Between the stiff base plate of a data glove and the back of the gloved hand lies a cushion that spreads the pull of two elastic bands through a whole shift. On the plate's underside, measured from a cover screw that a driver must reach through a hole, with X toward the elbow and Y toward the little finger, it has to leave free two band clamps of 20 × 6 mm at (8, −8) and (8, 41), standing 1.7 mm proud, a finger's mounting slot at Y 4 to 11 that ends at X −6, a bearing that stands 4 mm proud ahead of X 8.2 and beyond Y 24, a camera flange beyond Y 38, and two more screws at (48, 27.5) and (55, 11.5). It gets damp with sweat, and 300 are cut a year.

The bearing beside the cushion stands 4 mm proud and the cushion is 5 mm thick, so it keeps the hand off only while the foam gives less than 1 mm, a fifth of its thickness. The clamps stand 1.7 mm proud and are well clear.

Closed-cell polyethylene foam of about 30 kg/m³ does not soak up sweat, is soft enough for a shift and costs little. To press it by a fifth takes some 30 kPa, or 60 N on the cushion's 20 cm², more than a hand would bear for a shift. A soft open-cell foam would soak, and let the hand down onto the bearing. Laser cutting follows any outline without a die, so one piece can fill all the free area, about 61 × 47 mm, and spread the bands' pull as widely as the plate allows.

The outline steps in beside one clamp and ends short of the other, has a notch 4.5 mm deep for the finger's mounting slot, and leaves out the corner with the bearing. The edge behind the bearing lies at X 8.5, which is -51.5 in the program, and clears it by 0.3 mm; at X 8 it would overlap it by 0.2 mm. Its rear edge slants so that the two rear screws stay open. Corners are rounded by 1 to 5 mm, so that they do not peel or tear. A 4.4 mm hole lets the driver through to the front screw.

The model, in build123d:

```python
"""Base pad. Z 0 is its face on the hand, Z 5 its face on the plate; the cover screw from which the brief measures is at (-60, -7.5)."""

import functools
from build123d import *

COVER_SCREWS = ((-60, -7.5), (-41, 43), (-12, 20), (-5, 4))
PAD = ((-70, -12, 3), (-40, -12, 1), (-40, -20, 4), (-8, -8, 5), (-17, 24, 5), (-40, 29, 3), (-51.5, 29, 3), (-51.5, 16, 1), (-70, 16, 3), (-70, 4.5, 2), (-65.5, 4.5, 1), (-65.5, -4, 1), (-70, -4, 2))  # foam under the plate, from ahead of the bands' clamps to its rear
PAD_T, PAD_HOLE = 5, 4.4  # its hole lets a driver through to the cover's front screw


@functools.cache
def outline(*corners):
    """A face through corners (x, y) or (x, y, radius)."""
    with BuildSketch(mode=Mode.PRIVATE) as face:
        with BuildLine():
            Polyline([c[:2] for c in corners], close=True)
        make_face()
        for c in corners:
            if len(c) > 2:
                fillet(face.vertices().sort_by_distance(c[:2])[0], c[2])
    return face.sketch


def disc(x, y, radius):
    with BuildSketch(mode=Mode.PRIVATE) as face:
        with Locations((x, y)):
            Circle(radius)
    return face.sketch


def upright(face, z0, z1, mode=Mode.ADD):
    """Extrudes a plan from z0 to z1."""
    return extrude(Plane.XY.offset(z0) * face, z1 - z0, dir=(0, 0, 1), mode=mode)


with BuildPart() as pad:
    upright(outline(*PAD) - disc(*COVER_SCREWS[0], PAD_HOLE / 2), 0, PAD_T)

result = pad.part
```
